A swivelling finger support slides down over the neck of a pipette's handle and has to be kept there. Heights are from the step at the top of the neck.
- Above the step the handle is a 20 mm post with a bead 20.7 mm across. The bead's flat underside is at 1.3 mm; above 1.7 mm it tapers back to 20 mm.
- The support has an upward-facing ledge 0.1 mm below the step, from 22.5 to 24.1 mm across, inside a wall of 24.1 mm bore.
- The support must turn ±60° under this part.
- When the last drop is expelled, thumb against finger, the support pushes up with up to 40 N, 25 mm from the post's axis. It tips until its foot bears on the far side, 12 mm from the axis.
- The lowered plunger button leaves 8 mm of height.
- Fitted from above without tools; removable with a small blade.
- Daily wiping with 70% ethanol; 20,000 a year.

The handle already offers a bead, so a snap ring does the job without a thread or screw. Acetal suits it: it can spring open over the bead, and the support turns against it with little friction.

The ring is 23.2 mm outside and 2.4 mm high. Its inner lip is 20 mm across and catches 0.35 mm under the bead, flat against flat, so that the load does not wedge it open. Spread evenly, 40 N would press there with 40 / (π × (10.35² − 10²)) = 1.8 MPa. But the support tips and bears on one side of the ring, with 40 × (25 + 12) / (12 + 11.6) = 63 N. If a sixth of the lip takes this, it carries 1.8 × 63 / 40 × 6 = 17 MPa, still far below acetal's yield at about 65 MPa. The lip's lower edge is bevelled to start over the bead's taper. The underside clears the step by 0.1 mm, which leaves the support free to turn.

To pass the bead, the lip must move out by 0.35 mm. A ring that filled the surrounding wall, at 23.9 mm outside, would have only 0.1 mm for this. It would be 0.25 mm too thick to pass between bead and wall, and could neither be fitted by hand nor prised off with a blade. An outside of 23.2 mm leaves 0.45 mm, and the ring still covers the support's ledge by 0.35 mm all round. Room alone is not enough. A closed ring would have to stretch by 0.35 / 10 = 3.5%. Stretched this far, acetal pulls with about 50 MPa, which in the ring's section of 3.2 mm² makes 160 N. Pushing the closed ring evenly over the bead's 24° taper, with friction of 0.2, would take about 2π × 160 × 0.7 = 700 N, far too much for a hand. So the ring is slit right through at one notch, 1 mm wide. It opens by bending, with a few newtons, and the flat faces keep the load from spreading it as long as they lie flat. But the support lifts the ring about 1 mm outside the bead, which twists it, and the wall is now too far off to stop a ring that spreads. The fitting force is to be tested, and so is the slit ring's hold under the tipped support's 63 N, also with the slit on the loaded side, since the ring can turn on the post.

Two notches, 2 mm wide, let a blade in between ring and post.

The part in OpenSCAD (millimetres):

```openscad
// Retainer.

$fn = 180;

PLAY = 0.1;
CROWN_R = 10;
eps = 0.01;

difference() {
    rotate_extrude()
        polygon([
            [CROWN_R + 0.3, PLAY],
            [11.6, PLAY],  // leaves room in the support's wall to pass the bead
            [11.6, 2.5],
            [CROWN_R + 0.45, 2.5],
            [CROWN_R + 0.45, 1.3],
            [CROWN_R, 1.3],
            [CROWN_R, 0.5]
        ]);

    // two notches to prise it off
    translate([-11.1, -1, 1.3])
        cube([22.2, 2, 1.2 + eps]);

    // slit right through at one notch, so that the ring bends open over the bead
    translate([CROWN_R - 1, -0.5, 0])
        cube([3, 1, 2.5 + eps]);
}
```
